- Lower end of a thigh: half of a knee that folds backward and stops straight. 80 a year.
- Datum: knee axis x, outboard positive; front -y; z up.
- Thigh bar: 1 mm angle, inner faces x = 5.5, y = -5.5, ending at z = 7; 3.2 mm side holes at y = 1.5, z = 12 and 22.
- Pin: 4.52 mm knurled shank ending at x = -4; 7.8 mm flange from x = -1 to 0; a 6 mm washer is screwed on its inboard end.
- The lower half turns beyond x = 0.25. Under the tongue it has a shoulder at z = -6.5, which meets the tongue at 104 degrees of fold. A shank bar, also an angle, passes in front, at y = -5.5, and inboard, at x = -6.5, with a bend of 1.5 mm inner radius between.
- The lower half's stop face, at straight, rises forward at 35 degrees, 2.3 mm above the axis, 5 to 8 mm out. The pocket above it reaches x = 5.5, round a boss of 5 mm radius.
- Rubber pad 3 x 2.5 x 2 mm, squeezed 0.15 mm at straight; hard contact 2.5 degrees later.
- Loads: stop 120 N, pin 97 N, at about x = 2 in an inner leg and x = 5 in an outer one.

The stop and the pin set this piece. It is printed solid in ABS, and the faces that work are then milled or reamed.

The tongue lies inboard, 5.25 mm thick and rounded to 5 mm, so the shank bar passes it by 0.5 mm. The pin's flange sits on a milled floor and its washer in a recess opposite. That leaves a 3 mm web: 97 / (4.5 × 3) = 7 MPa on the hole. In an outer leg the load acts 7.5 mm outboard of the web's middle, so it also tilts the pin: 97 × 7.5 = 728 N mm. Flange and washer take that on opposite halves of their rings, 3.7 mm apart: 197 N, or 32 MPa on the 6.2 mm² under half the washer. ABS yields near 40 MPa, so it holds, with little to spare. The recess is 0.02 mm shallow, so the washer nips the plastic before it seats on the pin's end.

A tooth hangs from the shoulder into the pocket. A step in its outboard half holds the glued pad. The inboard half is the hard land, cut at 37.5 degrees so that it meets the stop face flat at 2.5 degrees past straight. The tooth's back runs square to the radius of its tip, which keeps it clear at every fold.

An 11 mm stem fits the bar's corner, with 2.5 mm pilots for thread-forming M3 screws.

CAD program (FreeCAD, mm):

```python
"""Left upper knee. About the knee axis. Its tongue lies inboard and is round below; the tooth of the stop hangs from its shoulder and braces the tongue."""

import FreeCAD as App
import Part
from FreeCAD import Vector
from math import cos, radians, sin, tan

THIGH = 88  # hip axis to knee axis
BLOCK = 11  # square section of tangs, knees and feet
HALF = BLOCK / 2
CORNER = 2  # the blocks' edge that lies in the bend of a bar
LEAD = 0.3  # lead-in chamfers
SHEET = 1
PITCH = 10
GAUGE = 8
THIGH_HOLES = 7
THIGH_FIRST = 16
FACE = HALF + SHEET  # outside of a flange, from the leg's centre line
ROW = GAUGE - FACE  # a row of holes, off the centre line
THIGH_Z = [-THIGH_FIRST - k * PITCH for k in range(THIGH_HOLES)]
TANG_END = 4.8  # a tang, past its last hole
M3_SINK = 4.2
PILOT = 2.5
LAP_GAP = 0.5  # between the two tongues, and wherever else one half of a knee passes the other
TONGUE_R, TONGUE_EDGE = HALF - LAP_GAP, 0.5  # the upper tongue stays clear of an outer shank bar, and its chamfer of that bar's bend
SHOULDER = 7.5  # the upper block's shoulder, above the knee axis
PIN_SEAT_D, PIN_SEAT = 8, 0.75  # flat-floored, for the pin's flange
PIN_FLANGE_T = PIN_SEAT + LAP_GAP / 2
PIN_SHANK_D = 4.5
KNEE_SINK_D, KNEE_SINK = 6.3, 1.5
PIN_NIP = 0.02
STOP_ANGLE, STOP_OFF = 35, 2.3  # the stop's plane slants toward the knee axis, which lengthens its arm, and passes so far above it
STOP_ARM = 6.5  # from the axis to the middle of the stop, along that plane
OVER = 2.5  # degrees past straight at which the land bears; only a hard blow gets so far
TOOTH_X, LAND_X = 5, 2.25  # the tooth's end, and that of the land beside the upper tongue, from the leg's centre line
PAD_L = 3
PAD_T = 2
PAD_NIP = 0.15  # its squeeze at straight, which grows to 22% of its thickness before the land bears


def turned(y, z, angle):
    """A point of a leg's plane after the leg has swung back by angle."""
    return y * cos(radians(angle)) - z * sin(radians(angle)), y * sin(radians(angle)) + z * cos(radians(angle))


def on_stop(arm, above=0, over=0):
    """The point so far along the plane of a knee's stop, and so far above that plane, about the knee axis, with the knee so many degrees past straight."""
    return Vector(0, *turned(-arm, STOP_OFF + above, -STOP_ANGLE - over))


def across(x, points, length):
    """The prism that runs along the knee axis from x toward +x, with its corners at points of the leg's plane."""
    face = Part.Face(Part.makePolygon(points + points[:1]))
    return face.translated(Vector(x, 0, 0)).extrude(Vector(length, 0, 0))


def sunk_hole(place, way, radius, sink_radius, depth):
    """A hole with a 90 degree countersink, from place toward +x or -x."""
    axis = Vector(way, 0, 0)
    hole = Part.makeCylinder(radius, depth, place, axis)
    return hole.fuse(Part.makeCone(sink_radius, radius, sink_radius - radius, place, axis))


def tang(top, bottom, x=0, flange=1):
    """The square stem that lies in the corner of a bar, whose side flange is toward +x or -x."""
    stem = Part.makeBox(BLOCK, BLOCK, top - bottom, Vector(x - HALF, -HALF, bottom))
    corner = Vector(x + flange * HALF, -HALF, (top + bottom) / 2)
    return stem.makeFillet(CORNER, [e for e in stem.Edges if e.CenterOfMass.distanceToPoint(corner) < 0.01])


heights = [z + THIGH for z in THIGH_Z[-2:]]
tip = on_stop(STOP_ARM - PAD_L / 2, over=OVER)

left, right = Vector(-HALF, -TONGUE_R, 0), Vector(-HALF, TONGUE_R, 0)
outline = Part.Wire([
    Part.Arc(left, Vector(-HALF, 0, -TONGUE_R), right).toShape(),
    Part.makeLine(right, Vector(-HALF, TONGUE_R, SHOULDER)),
    Part.makeLine(Vector(-HALF, TONGUE_R, SHOULDER), Vector(-HALF, -TONGUE_R, SHOULDER)),
    Part.makeLine(Vector(-HALF, -TONGUE_R, SHOULDER), left),
])
tongue = Part.Face(outline).extrude(Vector(HALF - LAP_GAP / 2, 0, 0))
tongue = tongue.makeChamfer(TONGUE_EDGE, [
    e for e in tongue.Edges
    if e.CenterOfMass.x < -HALF + 0.01 and e.CenterOfMass.z < SHOULDER - 0.01
])

# The tooth's back runs square to the radius of its tip, so it clears the lower tongue at every fold
tooth = across(-LAP_GAP / 2, [
    tip,
    Vector(0, tip.y - (SHOULDER - tip.z) * tip.z / tip.y, SHOULDER),
    Vector(0, -HALF, SHOULDER),
    Vector(0, -HALF, tip.z + (HALF + tip.y) * tan(radians(STOP_ANGLE + OVER))),
], TOOTH_X + LAP_GAP / 2)
knee = tongue.multiFuse([tang(heights[0] + TANG_END, SHOULDER), tooth]).removeSplitter()

# the step that the pad lies in
step = across(LAND_X, [
    on_stop(STOP_ARM + HALF, PAD_T - PAD_NIP),
    on_stop(STOP_ARM - HALF, PAD_T - PAD_NIP),
    on_stop(STOP_ARM - HALF, -PAD_T - PAD_NIP),
    on_stop(STOP_ARM + HALF, -PAD_T - PAD_NIP),
], HALF)
knee = knee.cut(step)

knee = knee.cut(Part.makeCylinder(PIN_SEAT_D / 2, PIN_SEAT, Vector(-LAP_GAP / 2, 0, 0), Vector(-1, 0, 0)))
knee = knee.cut(sunk_hole(Vector(-PIN_FLANGE_T, 0, 0), -1, PIN_SHANK_D / 2, PIN_SHANK_D / 2 + LEAD / 2, HALF))
knee = knee.cut(Part.makeCylinder(KNEE_SINK_D / 2, KNEE_SINK - PIN_NIP, Vector(-HALF, 0, 0), Vector(1, 0, 0)))
for z in heights:
    knee = knee.cut(sunk_hole(Vector(-HALF, ROW, z), 1, PILOT / 2, M3_SINK / 2, BLOCK))

result = knee.removeSplitter()
Part.show(result)
```
